Needed eight times a year, this cover closes the lower end of a hydraulic swivel, holds its lower bearing and limits its turn. Depths run down from the chamber's floor. The body above is 54 mm square, with a 49 mm recess 3 mm deep and four 5.5 mm holes on a 40 mm square for long M5 screws, whose heads are on this side. A 28 mm hub passes through. Its PTFE sleeve seal is 30 mm across and 3.4 long, with a 34 by 1.2 mm flange at the top and a 30 x 1.5 O-ring outside. The taper roller bearing, 25 x 42 x 12, ends at 18 mm, level with the underside. Just below, the driven arm carries a 6 mm pin, 26 mm from the axis, that reaches 3 mm up and must stop at 22 degrees each way. Cable clips on M3 screws go on one side. Loads: oil at 207 bar and 10 kN sideways at the bearing.

The side load must not rest on screws in clearance holes, so a spigot of 48.98 mm centres the cover in the body's recess and carries it. Below the spigot the cover is a 54 mm square, 15 mm thick, milled from 7075, with seats for seal and bearing bored through its middle.

An O-ring of 42 x 1.5 lies in the spigot's face. Out to its groove's edge the oil pushes with 21 kN, or 5.3 kN on each M5 screw, which its preload of about 8 kN covers. The heads sink 5.5 mm into the underside.

The stop is an arc groove, 6.4 mm wide and 3.5 deep, on the pin's radius. Its ends catch the pin at 22 degrees, so no post stands outside. It leaves 1.8 mm of wall to the bearing and opens through the flat side. The bearing's floor at 6 mm leaves a 1.8 mm land behind the seal.

The part in build123d (millimetres):

```python
"""Swivel cover."""

import math
from build123d import *

HUB_D = 28
RUN_GAP = 0.05
BEARING = (25, 42, 12)
SEAT_PRESS, RELIEF = 0.02, 0.8  # press of the cups, and room under their cages
RING_D = 30
RING_FLANGE = 34
RING_LIP = 1.2
CORD, GROOVE_W, GROOVE_DEEP = 1.5, 2.2, 1.2  # O-rings
SMALL_FACE_RING = 42
LEAD_IN = 0.5
SWIVEL_W = 54
SWIVEL_R = 7
COVER_T = 18
SWIVEL_PITCH = 40
REGISTER_D, REGISTER_H, REGISTER_PLAY = 49, 3, 0.02  # the cover's spigot sits in a rim of the body, which takes the lower bearing's side load
STOP_R, STOP_PIN, STOP_TURN, STOP_REACH = 26, (6, 12), 22, 3  # a pin in a groove of the cover ends the turn
SWIVEL_CLIP = (15, 6)
PITCH = {2.5: 0.45, 3: 0.5, 4: 0.7, 5: 0.8, 6: 1, 8: 1.25, 10: 1.5}
CLEAR = {2.5: 2.9, 3: 3.4, 4: 4.5, 5: 5.5, 6: 6.6, 8: 9}
POINT = math.tan(math.radians(20)) / 2  # a 140 degree drill's point, per mm of diameter
UNDER = (Align.CENTER, Align.CENTER, Align.MAX)
Y = Vector(0, 1, 0)
Z = Vector(0, 0, 1)
BOTH = (1, -1)


def outline(corners):
    """A polygon; a corner with a third number is rounded to that radius."""
    with BuildSketch() as shape:
        Polygon(*[c[:2] for c in corners], align=None)
        for c in corners:
            if len(c) > 2:
                fillet(shape.vertices().sort_by_distance((c[0], c[1], 0))[0], c[2])
    return shape.sketch


def half_section(steps):
    """A turned piece's section from (diameter, z) corners."""
    return outline([(c[0] / 2, *c[1:]) for c in steps])


def grid(pitch, z=0):
    return [Pos(i * pitch[0] / 2, j * pitch[1] / 2, z) for i in BOTH for j in BOTH]


def under(places):
    return [p * Rot(180, 0, 0) for p in places]


def hole(places, d, depth, thread=None, ream=None, seat=None, sink=None):
    """Drilled holes. thread: (diameter, depth); ream: (diameter, depth); seat: a counterbore's (diameter, depth); sink: a countersink's diameter."""
    tool = Solid.make_cylinder(d / 2, depth + 0.5, Plane((0, 0, -depth))).fuse(Solid.make_cone(0, d / 2, d * POINT, Plane((0, 0, -depth - d * POINT))))
    for wide, deep in filter(None, (thread, ream, seat)):
        tool = tool.fuse(Solid.make_cylinder(wide / 2, deep + 0.5, Plane((0, 0, -deep))))
    if sink:
        tool = tool.fuse(Solid.make_cone(0, sink / 2 + 1, sink / 2 + 1, Plane((0, 0, -sink / 2))))
    with Locations(*places):
        add(tool.clean(), mode=Mode.SUBTRACT)


def tapped(places, d, depth, pitch=None):
    pitch = pitch or PITCH[d]
    hole(places, d - pitch, depth + 2.5 * pitch, thread=(d, depth))


RING_H, RING_ROOM, HUB_BORE = RING_LIP + GROOVE_W, RING_D + 2 * GROOVE_DEEP, HUB_D + 2 * RUN_GAP


def seal_seat():
    """Corners from the chamber outward: the ring seal's flange, its O-ring, and the metal land that backs both."""
    return [(RING_FLANGE, 0), (RING_FLANGE, RING_LIP), (RING_ROOM + 0.6, RING_LIP), (RING_ROOM, RING_LIP + 0.3), (RING_ROOM, RING_H), (HUB_BORE, RING_H)]


def cup_seat(face):
    """Corners from the hub's bore to a face: the relief under the cone, and the cup's seat with its lead-in."""
    bore, seat = BEARING[1] - SEAT_PRESS, face - BEARING[2]
    return [(HUB_BORE, seat - RELIEF), (37, seat - RELIEF), (37, seat), (bore, seat), (bore, face - LEAD_IN), (bore + 2 * LEAD_IN, face)]


def face_groove(bore):
    with BuildSketch() as shape:
        Circle((bore + CORD + GROOVE_W) / 2)
        Circle((bore + CORD - GROOVE_W) / 2, mode=Mode.SUBTRACT)
    return shape.sketch


SWIVEL_CLIPS = {k: Plane(origin=(k * SWIVEL_CLIP[0], SWIVEL_W / 2, -SWIVEL_CLIP[1]), x_dir=-Z, z_dir=Y).location for k in BOTH}

with BuildPart() as part:
    with BuildSketch(Plane.XY.offset(-REGISTER_H)):
        RectangleRounded(SWIVEL_W, SWIVEL_W, SWIVEL_R)
    extrude(amount=REGISTER_H - COVER_T)
    Cylinder((REGISTER_D - REGISTER_PLAY) / 2, REGISTER_H, align=UNDER)
    chamfer(part.faces().sort_by(Axis.Z)[0].edges(), 1.5)
    chamfer(part.faces().sort_by(Axis.Z)[-1].edges(), LEAD_IN)
    revolve(Rot(180, 0, 0) * (Plane.XZ * half_section([(0, 0), *seal_seat(), *cup_seat(COVER_T), (0, COVER_T)])), Axis.Z, mode=Mode.SUBTRACT)
    extrude(face_groove(SMALL_FACE_RING), GROOVE_DEEP, dir=-Z, mode=Mode.SUBTRACT)
    with BuildSketch(Plane.XY.offset(-COVER_T)):
        SlotArc(Edge.make_circle(STOP_R, start_angle=90 - STOP_TURN, end_angle=90 + STOP_TURN), STOP_PIN[0] + 0.4)
    extrude(amount=STOP_REACH + 0.5, mode=Mode.SUBTRACT)
    hole(under(grid((SWIVEL_PITCH, SWIVEL_PITCH), -COVER_T)), CLEAR[5], COVER_T - REGISTER_H + 0.5, seat=(9.5, 5.5))
    tapped(list(SWIVEL_CLIPS.values()), 3, 4.8)

result = part.part
```
